A tilting router spindle hangs between two of these sides, one at each end of its tilt axis. The datum is that axis, at the side's outer face. One side bolts to a reducer's output and the other to a pivot shaft with the same face: a 56 mm spigot 3 mm high and twelve M6 threads on a 90 mm circle. The reducer's output is hollow: a 37 mm hole runs through it into the housing of its belt. The spindle's body is 112 mm square, centred on the axis, and begins 13 mm inboard of the datum. Its mounting plate lies flat against the sides' rear edges, 56 mm behind the axis, and is screwed and dowelled to them. An 8 mm pin, 60 mm above the axis, locks the tilt at zero from one end. The reducer's side takes up to 245 N m from 1 kN and a 5 kg load at the tool's tip, 233 mm from the axis; the spindle's own weight nearly balances about it. Coolant mist and chips are usual. 80 a year.

Only 13 mm lies between the output's face and the spindle, so everything must fit inside a flat plate. It is 12 mm thick, which leaves 1 mm of air, and is milled from 6061-T6 to keep the tilting mass low.

A 56 mm bore centres it on the spigot. A bore right through would let mist and fine chips pass through the hollow output to the belt. So it stops 4 mm deep, which clears the spigot by 1 mm and leaves 8 mm of metal to shut the hole. Twelve M6 heads sink 6.5 mm, below the surface and clear of the spindle. At 45 mm radius, 245 N m puts about 450 N on each screw.

The plate is 112 x 140 mm; the height leaves 6 mm of metal beyond the locking pin's hole. There is such a hole above and below the axis, so one part fits both ends. The rear edge has three M6 threads, 50 mm apart and 14 deep, with two 5 mm dowel holes between them. The front corners are rounded to 30 mm.

CAD program (build123d, mm):

```python
"""Cradle side. Lies on its outer face, with the pivot at the origin and the spindle's seat toward +x."""

import math
from build123d import *

UP, DOWN, RIGHT, LEFT, BACK, FRONT = (Vector(w) for w in ((0, 0, 1), (0, 0, -1), (1, 0, 0), (-1, 0, 0), (0, 1, 0), (0, -1, 0)))
BOTH = (-1, 1)
CUT = Mode.SUBTRACT


def row(count, pitch, middle=0):
    """Evenly spaced places about a middle."""
    return [middle + (k - (count - 1) / 2) * pitch for k in range(count)]


def ring(count, circle):
    """Places on a bolt circle, half a step off the axes."""
    return [(circle / 2 * math.cos(a), circle / 2 * math.sin(a)) for a in (math.tau * (k + 0.5) / count for k in range(count))]


def corners(a, b, middle=(0, 0)):
    return [(middle[0] + i * a, middle[1] + j * b) for i in BOTH for j in BOTH]


PITCH = {3: 0.5, 4: 0.7, 5: 0.8, 6: 1, 8: 1.25, 10: 1.5, 12: 1.75, 16: 2, 20: 2.5}  # ISO 261 coarse
CLEAR = {3: 3.4, 4: 4.5, 5: 5.5, 6: 6.6, 8: 9, 10: 11, 12: 13.5, 16: 17.5}  # ISO 273 medium
SINK = {5: (10, 5.5), 6: (11, 6.5), 8: (15, 8.5), 10: (18, 10.5)}  # DIN 974 counterbores: across, deep
LEAD_IN = 0.5
WAVE_SPIGOT, SPIGOT_H = 56, 3
WAVE = dict(flange=170, body=138, length=53, output=124, circle=154)  # size 40
A_WAVE = dict(WAVE, gap=2, rim=12, bolt=6, bolts=ring(12, 90), tube=18)
FORK_IN = 83
CRADLE_OUT, CRADLE_T, CRADLE_HALF, CRADLE_R = FORK_IN - A_WAVE["gap"] - A_WAVE["rim"], 12, 70, 30
INDEX_Z, INDEX_D = 60, 8
SPINDLE_HALF = 56
SEAT_BOLTS = [(s * (CRADLE_OUT - CRADLE_T / 2), z) for s in BOTH for z in row(3, 50)]
SEAT_DOWEL_D, SEAT_DOWELS = 5, corners(CRADLE_OUT - CRADLE_T / 2, 25)


def facing(point, way):
    """The place at a point whose z axis points that way."""
    across = RIGHT if abs(way.X) < 0.5 else BACK
    return Plane(point, x_dir=across - way * across.dot(way), z_dir=way).location


def on_z(z, spots):
    return [(x, y, z) for x, y in spots]


def bosses(points, way, d, length, mode=Mode.ADD):
    with Locations(*[facing(Vector(p) + way * length / 2, way) for p in points]):
        Cylinder(d / 2, length, mode=mode)


def holes(points, way, d, depth):
    """Plain holes into a face that looks that way."""
    bosses(points, -way, d, depth, CUT)


def drilled(points, way, d, depth):
    """Blind holes that end in the drill's point."""
    holes(points, way, d, depth)
    tip = d / 2 / math.tan(math.radians(59))
    with Locations(*[facing(Vector(p) - way * (depth + tip / 2), -way) for p in points]):
        Cone(d / 2, 0, tip, mode=CUT)


def tapped(points, way, size, depth):
    """Blind threads, with the tapping drill three pitches deeper."""
    drilled(points, way, round(size - PITCH[size] + 0.01, 1), depth + 3 * PITCH[size])
    holes(points, way, size, depth)


def sunk(points, way, size, depth):
    """Counterbored holes for cap screws."""
    holes(points, way, CLEAR[size], depth)
    holes(points, way, *SINK[size])


def bore(point, way, d, depth):
    """A seat with its lead-in."""
    holes([point], way, d, depth)
    with Locations(facing(Vector(point) - way * LEAD_IN / 2, way)):
        Cone(d / 2, d / 2 + LEAD_IN, LEAD_IN, mode=CUT)


with BuildPart() as plate:
    with BuildSketch() as outline:
        Rectangle(2 * SPINDLE_HALF, 2 * CRADLE_HALF)
        fillet(outline.vertices().group_by(Axis.X)[0], CRADLE_R)
    extrude(amount=CRADLE_T)
    bore((0, 0, 0), DOWN, WAVE_SPIGOT, SPIGOT_H + 1)  # blind, to shut the reducer's hollow output
    sunk(on_z(CRADLE_T, A_WAVE["bolts"]), UP, 6, CRADLE_T)
    holes([(0, s * INDEX_Z, 0) for s in BOTH], DOWN, INDEX_D, CRADLE_T)
    tapped([(SPINDLE_HALF, z, CRADLE_T / 2) for x, z in SEAT_BOLTS if x > 0], RIGHT, 6, 14)
    drilled([(SPINDLE_HALF, z, CRADLE_T / 2) for x, z in SEAT_DOWELS if x > 0], RIGHT, SEAT_DOWEL_D, 11)

result = plate.part
```
